Please design the carrying handle for an outdoor camera head. One person lifts the head by it, about 20 kg, and now and then someone will lift the whole rig at 35 kg. Allow double for a jerk.

It stands on the casing's roof, which is 6.5 mm thick with two 9 mm holes 118 mm apart. M8 screws, 16 mm long, come up through them from inside. On one side a sun shield swings past, 48 mm from the line through the holes, so keep hand and handle clear of it. It will be wet, and people wear gloves. We build 80 heads a year.

A jerked lift of 35 kg is about 690 N. One round bar of 19 mm, bent to a U with a step in each leg, takes it without joints: treated as a simple beam on its two feet, 690 × 118 / 4 = 20 N m over a section modulus of 673 mm³ gives 30 MPa. The step puts 345 × 13.1 mm = 4.5 N m into each leg, which is 7 MPa.

The bar is 6061, bent soft to a 28 mm centreline radius, then heat-treated to T6, tapped at both ends and powder coated. Bending suits 80 a year because it needs no mould. The step in each leg is pressed first, between a pair of blocks, and then the two corners are bent.

The ends stand square on the roof. Each has an M8 thread 13 mm deep. The 16 mm screws pass 6.5 mm of roof and engage 9.5 mm, and no head shows outside.

A gloved hand needs about 50 mm by 125 mm. Straight legs on the roof's holes, 118 mm apart, would leave 99 mm between them, 26 mm too narrow, and an axis at 42.5 mm would leave 33 mm underneath, 17 mm too low. So each leg stands straight for 19 mm, past the end of its tapped hole, steps outward by 13.1 mm over the next 36 mm, and then rises upright. Above the steps there are 125 mm between the legs. The bar's axis rises 115 mm, which leaves 50.5 mm from the steps to its underside, so the hand has its full width all the way down.

The handle's top stands 124.5 mm above the roof, and that height gives a crooked lift more lever. If the rig hangs 20° askew, 236 N of the jerk pulls across the bar: 236 × 115 / 2 = 14 N m at each foot, which is 20 MPa in the bar and 1.4 kN on its screw. The handle stays in the plane of its holes, so the shield passes 38 mm from it.

The model, in build123d:

```python
"""Handle."""

from build123d import *

PITCH = {2: 0.4, 3: 0.5, 4: 0.7, 5: 0.8, 6: 1, 8: 1.25, 12: 1.75, 16: 2}
HANDLE_D = 19
HANDLE_SPAN = 118  # between the feet, as the roof's holes
HANDLE_RISE = 115  # leaves a gloved hand 125 by 50.5 above the steps
HANDLE_FOOT, HANDLE_STEP = 19, 40  # the straight foot holds the tapped hole; above it each leg bends outward by this angle, and back
HANDLE_THREAD = 13
HANDLE_BEND = 28  # the tightest that the bar bears
DOWN = (Align.CENTER, Align.CENTER, Align.MAX)
SUB = Mode.SUBTRACT


def on(plane, level, spots, flip=False):
    """Places on a face, their z pointing out of it."""
    return [plane.location * Location((a, b, level), (180 * flip, 0, 0)) for a, b in spots]


def drill(places, d, depth, point=False):
    with Locations(*places):
        Cylinder(d / 2, depth, align=DOWN, mode=SUB)
        if point:
            with Locations((0, 0, -depth)):
                Cone(0, d / 2, 0.3 * d, align=DOWN, mode=SUB)


def tap(places, m, depth):
    """A blind thread, drilled three pitches deeper."""
    drill(places, m, depth)
    drill(places, round(m - PITCH[m], 1), depth + 3 * PITCH[m], point=True)


half = HANDLE_SPAN / 2
# The step's two arcs on the right leg, from the foot up; the upper one is the lower one turned about their meeting point
spokes = [Vector(HANDLE_BEND, 0).rotate(Axis.Z, k * HANDLE_STEP / 2) for k in range(3)]
right = [(half + HANDLE_BEND - s.X, HANDLE_FOOT + s.Y) for s in spokes]
mid_x, mid_z = right[-1]
right += [(2 * mid_x - x, 2 * mid_z - z) for x, z in right[1::-1]]
left = [(-x, z) for x, z in right]
grip = right[-1][0]
with BuildPart() as handle:
    with BuildLine(Plane.XZ):
        Line((-half, 0), left[0])
        ThreePointArc(left[0], left[1], left[2])
        ThreePointArc(left[2], left[3], left[4])
        FilletPolyline(left[4], (-grip, HANDLE_RISE), (grip, HANDLE_RISE), right[4], radius=HANDLE_BEND)
        ThreePointArc(right[4], right[3], right[2])
        ThreePointArc(right[2], right[1], right[0])
        Line(right[0], (half, 0))
    with BuildSketch():
        with Locations((-half, 0)):
            Circle(HANDLE_D / 2)
    sweep()
    tap(on(Plane.XY, 0, [(-half, 0), (half, 0)], True), 8, HANDLE_THREAD)

result = handle.part
```
